- Purpose: keeps the preload on a pair of miniature ball bearings, and keeps dust and adhesive off the upper one.
- Heights count from the upper bearing's top face.
- Shaft: 0.994 mm across, passing through.
- Bearing: the turning inner ring is 1.7 mm outside; the still outer ring has a 2.3 mm bore. Both end at height 0.
- Tube round it, standing still: 3.0 mm bore, mouth at 0.65 mm.
- Mirror clamp above, turning along: an arch 2.0 mm wide with its top at 1.25 mm.
- Load: 1 N of preload, and 2.7 N in all along the shaft in a 50 g shock.
- It is set from above, pushed down with 1 N while it is fixed.
- 2,000 a year, for clean indoor use.

A set screw has no room here and would push the shaft aside, so the collar is bonded with epoxy paste while 1 N presses it down. The 1.05 mm bore leaves 0.028 mm a side for the paste. Over 1.0 mm of length the bond has 3.1 mm², so 2.7 N is 0.9 MPa.

The ends are 1.7 mm across, like the inner ring, and cannot touch the outer ring. At 1.0 mm high the collar stays 0.25 mm under the clamp's arch.

A flange of 2.8 × 0.3 mm turns inside the tube with a 0.1 mm gap and ends flush with its mouth. It shields the balls.

The flange sits at mid-height, so either end may go down. For that reason the parted end is ground flat after turning. Stainless 303 turns well at this size and does not rust.

The part in FreeCAD (millimetres):

```python
"""Collar. Bonded from above with epoxy paste under 1 N, which preloads the bearings; its flange keeps adhesive and dust off the balls."""

import FreeCAD as App
import Part
from FreeCAD import Vector

BEARING_D = 3.0
INNER_RING_D = 1.7
COLLAR_H, COLLAR_BORE = 1.0, 1.05
SHIELD_D, SHIELD_T = BEARING_D - 0.2, 0.3  # the collar's flange, which runs in the tube's mouth

collar = Part.makeCylinder(INNER_RING_D / 2, COLLAR_H)
shield = Part.makeCylinder(SHIELD_D / 2, SHIELD_T, Vector(0, 0, (COLLAR_H - SHIELD_T) / 2))
bore = Part.makeCylinder(COLLAR_BORE / 2, COLLAR_H + 2, Vector(0, 0, -1))
collar = collar.fuse(shield).cut(bore).removeSplitter()

result = collar
Part.show(result)
```
